On the right-hand rail of a pen plotter, this plate joins the cross beam to a wheeled truck and carries the motor that drives the pen carriage. From the rail's centre, x outward and y along the rail, it drops over M5 studs at (±30, ±25); the inner two shift by up to 0.5 mm when the wheels are adjusted. The 20 mm square beam lies on top along y = 0 and is held by M5 screws from below. The rail, 40 wide, passes 1.2 mm under the plate.

A 42 mm stepper stands above on 21 mm pillars at x = 53, with M3 screws on a 31 mm square; its belt pulls inward with up to 35 N, 10 mm above the plate. A cable clip needs an M3 thread on the rail's centre line, 23 mm toward the paper clip. The carriage must stop at x = -39, though its 8.8 mm wide wheel on y = 0, which shifts when adjusted, comes almost as far. The plate travels with the beam. Yearly need: 1,500.

Because it travels, the plate is aluminium: 3 mm of 5052 weighs about 50 g, where steel would weigh three times that. It is laser-cut, tapped for the clip and anodised black.

The belt's pull bends the motor wing by 35 x 11.5 = 400 N mm. The wing is 42 wide, with a section modulus of 42 x 3² / 6 = 63 mm³, so the stress is about 6 MPa.

The outer studs pass 5.5 mm holes and locate the plate. The inner holes are 6.4, which leaves 0.7 mm all round for studs that shift. The beam screws stand at x = ±26, since their heads need more than the 1.2 mm above the rail and there hang beside it.

The inner edge at x = -39 is the carriage's stop. A notch 14 wide and 2 deep gives the wheel room, so that the carriage's plate strikes and not the tyre. There is also an 8 mm hole on the motor's axis.

The part in build123d (millimetres):

```python
"""Motor beam plate, drawn upside down: the beam lies on the face at z = 0, and y points toward the paper clip."""

from build123d import *

MODULE = 20
SLOT_MOUTH = 9.6
CLEAR = {2: 2.2, 3: 3.4, 4: 4.5, 5: 5.5}  # clearance holes by thread
MOTOR_W = 42
MOTOR_PITCH = 31
WHEEL_D = 24
TREAD = 5.6
WHEEL_SINK = (SLOT_MOUTH - TREAD) / 2
AXLE_X, AXLE_Y, MOTOR_X = MODULE + WHEEL_D / 2 - WHEEL_SINK, 25, 53
TRUCK_OUT = 42
TRUCK_HALF = 33
TRUCK_R = 4
PLATE_T = 3
PLATE_IN = -39
PLATE_NOTCH = (4, 14)
SHAFT_HOLE = 8
FLOAT_HOLE = 6.4  # lets an axle follow its eccentric
BEAM_SCREW_X, TIE_HOLE_Y, TIE_HOLE = 26, 23, 3


def both(half):
    """An outline that is symmetric about x, from its upper half."""
    return half + [(x, -y) for x, y in reversed(half)]


def square(pitch, x=0, y=0):
    return [(x + i * pitch / 2, y + k * pitch / 2) for i in (-1, 1) for k in (-1, 1)]


MOTOR_WING = [(TRUCK_OUT, MOTOR_W / 2), (MOTOR_X + MOTOR_W / 2, MOTOR_W / 2)]
outer_edge = MOTOR_WING
radius = TRUCK_R
holes = [((MOTOR_X, 0), SHAFT_HOLE), *[(at, CLEAR[3]) for at in square(MOTOR_PITCH, MOTOR_X)]]

with BuildPart() as plate:
    with BuildSketch() as outline:
        Polygon(*both([(PLATE_IN, TRUCK_HALF), (TRUCK_OUT, TRUCK_HALF), *outer_edge])[::-1], align=None)
        fillet(outline.vertices().filter_by_position(Axis.Y, -TRUCK_HALF + 1, TRUCK_HALF - 1), radius)
        fillet(outline.vertices().filter_by(lambda v: abs(v.Y) > TRUCK_HALF - 0.1), TRUCK_R + 2)
        with Locations((PLATE_IN, 0)):
            RectangleRounded(*PLATE_NOTCH, 1.5, mode=Mode.SUBTRACT)  # clears the carriage's lower wheels
    extrude(amount=PLATE_T)
    for x, d in ((AXLE_X, CLEAR[5]), (-AXLE_X, FLOAT_HOLE)):
        with Locations((x, 0)), GridLocations(0, 2 * AXLE_Y, 1, 2):
            Hole(d / 2)
    with GridLocations(2 * BEAM_SCREW_X, 0, 2, 1):
        Hole(CLEAR[5] / 2)
    with Locations((0, TIE_HOLE_Y)):
        Hole(TIE_HOLE / 2)  # M3, for the cable clip
    for at, d in holes:
        with Locations(at):
            Hole(d / 2)

result = plate.part
```
